Two motor terminals are soldered through a circuit board, and their tips end only 0.2 mm above the anodised aluminium floor of a servo's cover. A scratch in the anodising could short them. This part prevents that.

- Datum: the point on the floor midway between the terminals.
- Terminals: 0.9 and 0.6 mm in diameter, at y +2.5 and -2.5.
- Floor: 8.1 mm wide. On one side it ends in a half round of R4.05, centred 0.05 mm from the datum on the side away from that end.
- On the other side a rubber seal begins 2.75 mm from the datum.
- It must stay in place under vibration, without touching the tips.
- Up to 8.4 V; -10 to +50 °C.
- 3,000 a year.

At 8.4 V a thin film insulates well enough, and the gap of 0.2 mm allows little more. I use self-adhesive polyester 0.1 mm thick, which leaves 0.1 mm under the tips and needs no other fixing.

The piece is 4 x 7.4 mm. It reaches 0.75 mm past the thicker terminal across the floor and 1.55 mm past it along the floor, which allows for the solder and for placing by hand. The seal stays 0.75 mm away.

Square corners would run up the floor's rounded end: they would lie 4.23 mm from its centre, where the radius is 4.05. Corners of R1.5 bring the film inside by 0.28 mm. A steel-rule die cuts it in one stroke.

The part in build123d (millimetres):

```python
"""Insulator. Self-adhesive film on the bottom cover's floor, under the motor's solder joints"""

from build123d import *

INSULATOR, INSULATOR_W, INSULATOR_T, INSULATOR_R = (-10.3, -6.3), 7.4, 0.1, 1.5

with BuildPart() as film:
    with BuildSketch():
        RectangleRounded(INSULATOR[1] - INSULATOR[0], INSULATOR_W, INSULATOR_R)
    extrude(amount=INSULATOR_T)

result = film.part
```
